The raised floor of a cell-culture cabinet has a small opening in the middle, through which a gas filter sachet is changed and the space below is wiped. This part covers it.
- Opening 202 × 182 mm, corner radius 6, in a floor 8 mm thick; the top must lie flush.
- Four posts, 20 mm across, stand at (±90, ±80) from the opening's centre. Their tops are level with the floor's underside and carry pegs 8 mm across and 4 high.
- Must lift out with one gloved hand, without tools.
- An instrument may put 150 N on its middle.
- Warm, damp gas; dilute bleach.
- Yearly need: 80.

A loose plate does the job, since the posts can both carry and locate it. I make it 200 × 180 mm, 1 mm clear of the opening all round, and 8 mm thick so that it lies flush with the floor.

Four blind pockets, 9 mm across and 5 deep, drop over the pegs. They stop the plate sliding, leave 3 mm of material above, and keep the top smooth for wiping. A 22 mm hole near the front edge takes a finger, so there is no handle for a dish to stand on.

With 150 N in the middle of the 180 mm span, the section through the finger hole sees 150 × 180 / 4 / 1685 = 4 MPa, which acrylic carries easily. The plate is routed from sheet, pockets and outline together.

The model, in OpenSCAD:

```openscad
// Floor hatch.

$fn = 96;

FLOOR_T = 8;
PEG_POCKET = [9, 5];
FLOOR_HATCH = [200, 180];
HATCH_POSTS = [for (x = [-90, 90], y = [-80, 80]) [x, y]];
CORNER_R = 5;
FINGER_HOLE_D = 22;
eps = 0.01;

module holes(points, d) {
    for (p = points)
        translate(p) circle(d = d);
}

module peg(d, z0, z1, at = [[0, 0]]) {
    for (p = at)
        translate([p[0], p[1], z0]) cylinder(d = d, h = z1 - z0);
}

module rounded_rectangle(size, r) {
    offset(r = r) square([size[0] - 2 * r, size[1] - 2 * r], center = true);
}

module hatch() {
    difference() {
        linear_extrude(FLOOR_T)
            difference() {
                rounded_rectangle(FLOOR_HATCH, CORNER_R);
                holes([[0, 25 - FLOOR_HATCH[1] / 2]], FINGER_HOLE_D);
            }
        peg(PEG_POCKET[0], -eps, PEG_POCKET[1], HATCH_POSTS);
    }
}

hatch();
```
